The AGV drains its drip water through an upright stand pipe, 16 mm outside with a 1 mm wall, made of stainless steel 316. The pipe passes through a 17 mm hole in the aluminium floor plate, which is 8 mm thick. Please design the piece that holds the pipe to the underside of that plate.

Taking the pipe's axis as datum, the plate has two M4 threads, 20 mm to the left and right. The pipe is 350 mm long, 240 mm of it above the plate's underside, and weighs about 0.13 kg. It carries nothing else, because the drain pipe inside it, 10 mm outside, runs free with 2 mm all round. Above the plate, the battery and the lift column stand 2 mm from the pipe, one on each side. Expect splashes with washer detergent, and a fitter who takes the pipe out from below. Yearly need: 60.

The load is only the pipe's own weight, so a flat plate is enough. It is laser-cut from 3 mm stainless 316, the pipe's own grade, so the two can be welded and stand the detergent together.

The middle hole is 16.2 mm. The 16 mm pipe slides through with 0.1 mm all round. That alone doesn't keep it square: 0.2 mm of play over 3 mm of plate grows to 16 mm at the pipe's upper end, where only 2 mm is free. So a jig must hold the pipe square to the flange while it is welded, to within 1 mm at that end. The weld goes on the underside, because the floor plate's hole leaves only 0.5 mm round the pipe and a bead on top would keep the flange from lying flat. Two 4.5 mm holes, 20 mm either side, take M4 screws from below, so the pipe comes out downwards with its flange.

The outline is 54 × 26 mm with 6 mm corners. That leaves 4.9 mm of metal beside the pipe and about 4.8 mm beyond each screw hole. There is no bend and no thread: the plate above has the threads.

The model, in CadQuery:

```python
"""Pipe flange."""

import cadquery as cq

SIDES = (-1, 1)
STAND_PIPE_D = 16
STAND_FLANGE_T = 3
STAND_SCREW = 20
CLEAR = {3: 3.4, 4: 4.5, 5: 5.5, 6: 6.6, 8: 9, 12: 13.5}


def make_pipe_flange():
    return (
        cq.Workplane("XY")
        .workplane(offset=-STAND_FLANGE_T)
        .rect(2 * STAND_SCREW + 14, STAND_PIPE_D + 10)
        .extrude(STAND_FLANGE_T)
        .edges("|Z")
        .fillet(6)
        .cut(cq.Workplane("XY").circle((STAND_PIPE_D + 0.2) / 2).extrude(-STAND_FLANGE_T))
        .cut(
            cq.Workplane("XY")
            .pushPoints([(s * STAND_SCREW, 0) for s in SIDES])
            .circle(CLEAR[4] / 2)
            .extrude(-STAND_FLANGE_T)
        )
    )


result = make_pipe_flange()
```
